- Hides and guards the leads in the underside of a cast arm that carries a drone's camera. It turns with the arm.
- Datum: the arm's vertical axis, at its flat underside; x forward.
- The underside is a disc 29 mm across, joined to a neck 17.4 mm wide that runs to the rear. At x = -25 the neck turns down for 10.3 mm, and its front face leans by 2°. The cable trough is open along the underside and down that face. Its rim is 1.6 mm wide on the underside; at the foot of the face the trough is 14.7 mm wide.
- A camera ball of 29 mm radius turns below. Its top is 16 mm ahead of the axis and only 1.8 mm under the arm.
- Fitted last, over the leads, and removable for repair.
- Sun and dust; no load but the leads' spring. 20,000 a year.

The ball leaves 1.8 mm, so this has to be a thin skin without screw heads. I make it 1.1 mm thick, which keeps about 0.7 mm to the ball.

One moulding covers both openings: a flat plate shaped like the arm's underside, and a leg at its rear that follows the neck's front face down over its full 10.3 mm. The leg leans by the same 2°, so it lies flat on the casting. In a single piece there is no joint at the bend, where the leads press outward.

The outline stays about 0.5 mm inside the arm's edge, so that a slightly crooked cover doesn't overhang. It laps the trough's rim by only 1.1 mm, and by about 0.5 mm at the leg's foot, which is too narrow for adhesive tape under the leads' steady push. So it is stuck on with a thin bead of neutral-cure silicone, which a blade can cut for a repair; a strip of masking tape round the leg and the neck, and another across the middle of the disc and up the arm's edges, hold it until the bead has set.

ASA, in black, stands the sun. The leg's sides have a little draft for the mould.

The part in CadQuery (millimetres):

```python
"""Yaw cover. It closes the cable's way under the yaw arm. Drawn in the drone's own frame: the arm's axis stands at x = 17, and its underside lies at z = 70.8."""

import math
import cadquery as cq

DRAFT = 1
YAW_X = 17
YAW_ARM_Z = (70.8, 74.5)
YAW_ARM_D = 29
NECK_HALF = 8.7
NECK_FRONT = -8.5
NECK_TOP = 60.5


def lean(height, angle=DRAFT):
    return abs(height) * math.tan(math.radians(angle))


bottom, front = YAW_ARM_Z[0], NECK_FRONT + lean(YAW_ARM_Z[0] - NECK_TOP, 2)

neck = cq.Workplane("XY", origin=(front, 0, bottom - 1.1)).box(
    YAW_X - front, 2 * (NECK_HALF - 0.6), 1.1, centered=(False, True, False)
)
plate = (
    cq.Workplane("XY", origin=(YAW_X, 0, bottom - 1.1))
    .circle(YAW_ARM_D / 2 - 0.6)
    .extrude(1.1)
    .union(neck)
    .edges("|Z")
    .edges(cq.selectors.BoxSelector((0, -NECK_HALF, bottom - 2), (YAW_X, NECK_HALF, bottom + 1)))
    .fillet(8 + 0.6)
)

wall = (
    cq.Workplane("XZ")
    .polyline([(front, bottom), (NECK_FRONT, NECK_TOP), (NECK_FRONT + 1, NECK_TOP), (front + 1.1, bottom)])
    .close()
    .extrude(NECK_HALF - 0.6, both=True)
)

side = (
    cq.Workplane("XY", origin=(NECK_FRONT - 2, NECK_HALF - 0.8, NECK_TOP - 1))
    .rect(front + 2 - (NECK_FRONT - 2), 2.8, centered=False)
    .extrude(bottom - 1.1 - (NECK_TOP - 1), taper=DRAFT)
)

cover = plate.union(wall).cut(side).cut(side.mirror("XZ"))

result = cover
```
